Keep a moving cable bundle off a fixed steel bore, while a robot's upper arm swings 235° round its shoulder joint. The drum turns with the arm and surrounds the joint's motor. Distances are from the motor's mounting face, along the axis.
- Mounting face: two M4 threads on a 100 mm circle, fore and aft.
- Motor: 80 square, 104 across its flange corners, 160 long. Plugs on its front side at 122 and 146.
- Fixed steel bore: 121 mm, from 64 to 114.
- Bundle: 25 × 14 mm. It enters from below beyond the bore, runs along the motor, and leaves before the bore, 28° towards the rear.
- Two motor leads, 6 and 4 mm, come back in before the bore, 38° forward of the top.
- 300 a year, oil mist, constant rubbing.

Cables rub on this part all its life, so I want smooth, tough PA6. At 300 a year moulding pays only with a plain two-part tool, so nothing may need a slide.

The drum is a 2.5 mm wall, 160 long, 116 across at the foot and 119.2 at the rim. That taper is the draft, and it still leaves about 1.4 mm to the steel bore at the tightest place.

Each of the four notches opens to one end. Two start at the rim, for the bundle's way in and for a hand to reach the plugs. Two start at the foot, for the bundle's way out and the motor leads. Their sides lean 4°, so the mould halves close on each other without scraping. The closed corners have 8 mm radii to spare the cables. Two ears, 3 mm thick, take the M4 screws.

The drum keeps the cables off the steel only where it has a wall, so each notch ends 2 mm clear of the bore. The closed ends of the two at the rim are 116 mm from the mounting face, and those of the two at the foot 62 mm. Longer notches would bare the steel. With its end at 98 mm, the bundle's way in would bare the last 16 mm of the bore, and with its end at 70 mm, the way out would bare the first 6 mm. An end at 66 mm for the motor leads would bare the first 2 mm. So would one at 112 mm the last 2 mm, in the hand's notch, behind which those leads run to their plugs.

Edges left square through the wall would chafe the cables that bend over them. Both edges of each notch therefore have a 1 mm radius, which the two mould halves can form without a slide.

The model, in FreeCAD:

```python
"""Harness drum. y runs along the joint's axis from foot to rim, with the motor's mounting face at y = 2; x is forward and z is up."""

import math
import FreeCAD as App
import Part
from FreeCAD import Vector

Y, Z = Vector(0, 1, 0), Vector(0, 0, 1)
SERVO_80L_LENGTH = 160
J2_GEAR_LENGTH = 72
J2_ADAPTER = 14

BARREL_END = 84
HARNESS_DRUM, DRUM_WALL, DRUM_EAR, DRUM_DRAFT = 116, 2.5, 3, 0.01
DRUM_BOLT_CIRCLE, DRUM_BOLT_CLEARANCE = 100, 4.5  # two M4
DRUM_FOOT = J2_GEAR_LENGTH - BARREL_END + J2_ADAPTER
DRUM_RIM = DRUM_FOOT + SERVO_80L_LENGTH
# angle, half width, closed end and open end; the closed ends stand 2 clear of the steel bore, which runs from y = 66 to 116
DRUM_NOTCHES = (90, 26, 118, DRUM_RIM), (118, 27, 64, DRUM_FOOT), (308, 14, 64, DRUM_FOOT), (0, 22, 118, DRUM_RIM)
NOTCH_ROUND = 1  # on both edges of each notch, where the cables bend over the wall
NOTCH_LEAN = math.tan(math.radians(4))  # the mould's halves shut on each other along the notches' sides


def drum_cone(inset=0):
    """Its seam is turned to the top, clear of the notches, so that their edges can be rounded."""
    r, length = HARNESS_DRUM / 2 - inset, DRUM_RIM - DRUM_FOOT
    cone = Part.makeCone(r, r + length * DRUM_DRAFT, length, Vector(0, DRUM_FOOT, 0), Y)
    return cone.rotated(Vector(0, 0, 0), Y, -90)


def drum_ear(x):
    """An ear bounded by two arcs and their tangents; the outer arc ends inside the wall."""
    out = math.copysign(1, x)
    outer_x, r, outer_r = 1.02 * x, 6, 6.5
    lean = (r - outer_r) / abs(outer_x - x)
    rise = math.sqrt(1 - lean ** 2)

    def tangent_point(centre, radius, side):
        return Vector(centre + out * radius * lean, DRUM_FOOT, side * radius * rise)

    a, b = tangent_point(x, r, -1), tangent_point(x, r, 1)
    c, d = tangent_point(outer_x, outer_r, 1), tangent_point(outer_x, outer_r, -1)
    rim = Part.Wire([
        Part.Arc(a, Vector(x - out * r, DRUM_FOOT, 0), b).toShape(),
        Part.LineSegment(b, c).toShape(),
        Part.Arc(c, Vector(outer_x + out * outer_r, DRUM_FOOT, 0), d).toShape(),
        Part.LineSegment(d, a).toShape(),
    ])
    return Part.Face(rim).extrude(Y * DRUM_EAR)


def drum_notch(angle, half, floor, end):
    mouth = half + abs(end - floor) * NOTCH_LEAN
    corners = [Vector(-half, floor, 0), Vector(half, floor, 0), Vector(mouth, end, 0), Vector(-mouth, end, 0)]
    notch = Part.Face(Part.makePolygon(corners + corners[:1])).extrude(Z * HARNESS_DRUM)
    closed_corners = [e for e in notch.Edges
                      if abs(e.CenterOfMass.y - floor) < 0.01 and abs(e.Length - HARNESS_DRUM) < 0.01]
    notch = notch.makeFillet(8, closed_corners)
    return notch.rotated(Vector(0, 0, 0), Y, angle + 90)


ears = [DRUM_BOLT_CIRCLE / 2, -DRUM_BOLT_CIRCLE / 2]
part = drum_cone().cut(drum_cone(DRUM_WALL))
part = part.multiFuse([drum_ear(x) for x in ears]).removeSplitter()

# ear holes
for x in ears:
    part = part.cut(Part.makeCylinder(DRUM_BOLT_CLEARANCE / 2, DRUM_EAR, Vector(x, DRUM_FOOT, 0), Y))

for notch in DRUM_NOTCHES:
    part = part.cut(drum_notch(*notch))

# between the ears and the rim, only the notches' edges are curved
curved = [e for e in part.Edges if not isinstance(e.Curve, (Part.Line, Part.LineSegment))]
notch_edges = [e for e in curved if DRUM_FOOT + 2 * DRUM_EAR < e.CenterOfMass.y < DRUM_RIM - DRUM_EAR]
result = part.makeFillet(NOTCH_ROUND, notch_edges)
Part.show(result)
```
